- Datum: the Z screw's axis at the plate's underside; x right, y forward, z up, in mm.
- Job: holds the upper ends of a router's Z screw and guide shafts.
- Below:
  - bearing pair 28 across and 16 long; a cap with M4 threads on a 38 circle takes 6.1 of it and must stay 0.4 off the plate
  - two 16 mm shafts at x = ±33, with up to 10 of length to hold
  - polyurethane stops strike at (±43, -16)
- Above: a 22 mm seal, and two motor risers with M5 screws at (±38.1, ±17).
- Behind: carriage plate at y = -25.4, with M6 clearance holes at x = ±25.4 and slip holes for 5 mm dowels at x = ±45.5, all at z = 6.35.
- Load: screw thrust of 2,370 N, up or down; M6 screws tightened to 8 kN.
- 50 a year.

The screw and both shafts must stay parallel, so their seats are bored from one datum in a milled block of 6061-T6, 101.6 x 50.8 x 12.7.

The bearing seat is 16 - 6.1 - 0.4 = 9.5 deep, so the cap presses on the bearings and not on the plate. A 3.2 mm shoulder remains above. Upward thrust shears it with 2,370 / (π x 28 x 3.2) = 8 MPa. The cap's screws come from above through 4.5 mm holes.

The shaft seats are blind, 10 deep. An M6 set screw from each end of the plate locks its shaft.

Thrust tips the plate on the carriage with 2,370 x 25.4 = 60 N m. Two M6 screws at mid-thickness hold 2 x 8,000 x 6.35 = 102 N m. Dowels pressed 9 deep into the back edge set its place.

CAD program (build123d, mm):

```python
"""Z top plate."""

import math
from build123d import *

PLATE = 12.7
LEAD_IN = 0.4
PITCH = {3: 0.5, 4: 0.7, 5: 0.8, 6: 1, 8: 1.25, 10: 1.5, 12: 1}
TAP_DRILL = {3: 2.5, 4: 3.3, 5: 4.2, 6: 5, 8: 6.8, 10: 8.5, 12: 11}
CLEAR = {3: 3.4, 4: 4.5, 5: 5.5, 6: 6.6, 8: 9, 12: 12.5}
PIN_SEAT = 9
PIN_DRILL = 4.8
PIN_HOLE = 4.97
Z_PLATE_DOWELS = 91
BEARING_D = 28
SEAT_DEPTH = 9.5
SEAL_D = 22
CAP_CIRCLE = 38
CARRIAGE_W = 101.6
Z_PLATE_D, Z_PLATE_BOLTS = 50.8, 50.8
SHAFT_D = 16
SHAFT_PITCH = 66
SHAFT_SEAT = 10
RISER_PITCH = 76.2
RISER_BOLTS = 34
X, Y, Z = Vector(1, 0, 0), Vector(0, 1, 0), Vector(0, 0, 1)
SIDES = (-1, 1)
ON_BASE = (Align.CENTER, Align.CENTER, Align.MIN)
CUT = Mode.SUBTRACT


def at(x=0, y=0, z=0, up=Z, along=None):
    """A place whose z axis is up and whose x axis is along."""
    return Plane((x, y, z), x_dir=along or (Y if abs(up.X) > 0.9 else X), z_dir=up).location


def grid(dx, dy, nx, ny):
    return [((i - (nx - 1) / 2) * dx, (j - (ny - 1) / 2) * dy) for i in range(nx) for j in range(ny)]


def four_on(circle):
    return grid(circle / math.sqrt(2), circle / math.sqrt(2), 2, 2)


def level(z, points, up=Z):
    return [at(x, y, z, up) for x, y in points]


def drilled(d, places, depth=None):
    with Locations(*places):
        Hole(d / 2, depth)


def tapped(m, places, depth=None):
    """A thread at its major diameter; a blind one is drilled two pitches deeper."""
    drilled(m, places, depth)
    if depth:
        drilled(TAP_DRILL[m], places, depth + 2 * PITCH[m])


def bored(d, places, depth=None):
    """A seat with a lead-in chamfer."""
    drilled(d, places, depth)
    with Locations(*[place * Pos(0, 0, -LEAD_IN) for place in places]):
        Cone(d / 2, d / 2 + LEAD_IN, LEAD_IN, align=ON_BASE, mode=CUT)


def pin_seats(places, d=PIN_HOLE, depth=PIN_SEAT, past=2):
    """Blind holes, drilled so far past the reamer."""
    drilled(d, places, depth)
    drilled(PIN_DRILL, places, depth + past)


def bearing_seat():
    """The seat of the bearing pair and its seal, open toward z = 0."""
    bored(BEARING_D, [at(up=-Z)], SEAT_DEPTH)
    drilled(SEAL_D, [at()])


Z_PLATE_PINS = [at(side * Z_PLATE_DOWELS / 2, -Z_PLATE_D / 2, PLATE / 2, -Y) for side in SIDES]
top = True

with BuildPart() as plate:
    Box(CARRIAGE_W, Z_PLATE_D, PLATE, align=ON_BASE)
    shafts = grid(SHAFT_PITCH, 0, 2, 1)
    bored(SHAFT_D, level(0, shafts, -Z) if top else level(PLATE, shafts), SHAFT_SEAT)
    tapped(6, [at(side * Z_PLATE_BOLTS / 2, -Z_PLATE_D / 2, PLATE / 2, -Y) for side in SIDES], 14)
    pin_seats(Z_PLATE_PINS)
    drilled(6, [at(side * CARRIAGE_W / 2, 0, PLATE / 2, X * side) for side in SIDES], (CARRIAGE_W - SHAFT_PITCH) / 2)  # M6 for the shafts' set screws
    if top:
        bearing_seat()
        drilled(CLEAR[4], level(PLATE, four_on(CAP_CIRCLE)))
        tapped(5, level(PLATE, grid(RISER_PITCH, RISER_BOLTS, 2, 2)))

result = plate.part
```
